A toy racehorse needs a tail that streams out behind as if at full gallop. A child pushes it on by hand, without glue, and it must then stay on.

From the middle of its seat on the horse's back:
- two round holes, 3.2 mm, lie 4 mm ahead and 4 mm behind, on the centre line;
- each widens to 4.1 mm at 5.5 mm below the seat, and ends at 7 mm, where the gear case lies under the back;
- the bosses round the holes are 6 mm across;
- the battery leaves over the tail, so stay below 16 mm above the seat;
- reach back 65 mm at most.

It is knocked by hands and by falls of 0.7 m. No sharp points. The toy's body is translucent orange, and the tail should match. Yearly need: 30,000.

A thin blade looks like a streaming tail and weighs little: 2 mm of orange ABS, moulded in one piece with its pegs. It reaches 51.5 mm back and rises to 11 mm, under the battery's path. Its edges and its tip are rounded.

Two split pegs of 3.2 mm fill the holes and keep the tail straight. Barbs 0.35 mm high catch behind the step at 5.5 mm; I put them at 5.6 mm, so that they open fully. With their noses the pegs are 6.9 mm long, and end 0.1 mm above the gear case. Each half of a peg is 1.15 mm thick at its root and bends by 0.35 mm on the way in. It is D-shaped, and its round side lies 0.67 mm from the neutral axis. That strains it by 3 × 0.67 × 0.35/5.7² = 2.2%, which ABS stands for a few fittings.

A flange of 14 × 6 mm rests on both bosses and takes the knocks from the blade. The mould parts in the blade's middle plane. The slits run in the same direction as the mould opens, so the pegs need no slides.

CAD program (OpenSCAD, mm):

```openscad
// Tail. The origin is the middle of its seat on the horse's back; x points ahead, y up and z to the right.

$fn = 96;

PLATE = 2.0;  // the blade's thickness
PEG_NOSE = 1.3;
BARB_WIDE = 1.2;
SLIT = [0.9, 1.2];  // of split pegs; the slit widens from root to tip
END_PLAY = 0.1;
LEAD_IN = 0.3;
PEG_D = 3.2;
PEG_PITCH = 8.0;
PEG_GRIP = 5.5;
PEG_BARB = 0.35;
FLANGE = 1.4;
TAIL_FOOT = [14, 6];
EDGE_ROUND = 0.4;
EPS = 0.01;

function xy(c) = [c[0], c[1]];
function unit(v) = v / norm(v);

// The points of one corner, c, between its neighbours a and b
function corner(a, c, b, steps = 24) =
    len(c) == 2 ? [c] :
    let (
        u = unit(xy(c) - xy(a)),
        v = unit(xy(b) - xy(c)),
        turn = acos(u * v),
        start = atan2(u[1], u[0]) - 90,
        centre = xy(c) + unit(v - u) * c[2] / cos(turn / 2)
    )
    [for (i = [0 : steps])
        let (angle = start + turn * i / steps)
        centre + c[2] * [cos(angle), sin(angle)]];

// A convex outline through corners [x, y], or [x, y, radius] where they are rounded; counterclockwise.
module outline(corners) {
    n = len(corners);
    polygon([for (i = [0 : n - 1])
        each corner(corners[(i + n - 1) % n], corners[i], corners[(i + 1) % n])]);
}

// A convex plate, centred on z = 0, with rounded edges on both faces
module rounded_plate(thick, radius, steps = 12) {
    hull()
        for (i = [0 : steps]) {
            angle = 90 * i / steps;
            linear_extrude(height = thick - 2 * radius * (1 - sin(angle)), center = true)
                offset(delta = -radius * (1 - cos(angle)))
                    children();
        }
}

// A peg along Z, slit along Y. Its barbs catch squarely behind a wall grip thick.
module split_peg(d, grip, barb) {
    r = d / 2;
    tip = grip + PEG_NOSE;
    root_gap = SLIT[0] / 2;
    tip_gap = SLIT[1] / 2;
    difference() {
        union() {
            intersection() {
                rotate_extrude()
                    polygon([[0, grip], [r + barb, grip], [r + barb, grip + 0.25], [r - 0.2, tip], [0, tip]]);
                translate([-d, -BARB_WIDE / 2, 0])
                    cube([2 * d, BARB_WIDE, tip + 1]);
            }
            rotate_extrude()
                polygon([[0, -EPS], [r, -EPS], [r, tip - LEAD_IN], [r - LEAD_IN, tip], [0, tip]]);
        }
        rotate([90, 0, 0])
            linear_extrude(height = 2 * d, center = true)
                polygon([
                    [-root_gap, -2 * EPS], [root_gap, -2 * EPS], [root_gap, 0],
                    [tip_gap, tip], [tip_gap, tip + EPS],
                    [-tip_gap, tip + EPS], [-tip_gap, tip], [-root_gap, 0]
                ]);
    }
}

// The flange on which the tail stands, and its two pegs
module foot_with_pegs(long, wide) {
    rotate([90, 0, 0]) {
        translate([0, 0, -FLANGE])
            linear_extrude(height = FLANGE)
                hull()
                    for (way = [-1, 1])
                        translate([way * (long - wide) / 2, 0])
                            circle(d = wide);
        for (way = [-1, 1])
            translate([way * PEG_PITCH / 2, 0, 0])
                split_peg(PEG_D, PEG_GRIP + END_PLAY, PEG_BARB);
    }
}

union() {
    rounded_plate(PLATE, EDGE_ROUND)
        outline([[-51.5, 6.2, 0.7], [-40.6, 2.8], [-7.5, 0], [6.4, 0], [6.4, 6.8, 4], [-39.3, 11], [-51.5, 8.7, 0.7]]);
    foot_with_pegs(TAIL_FOOT[0], TAIL_FOOT[1]);
}
```
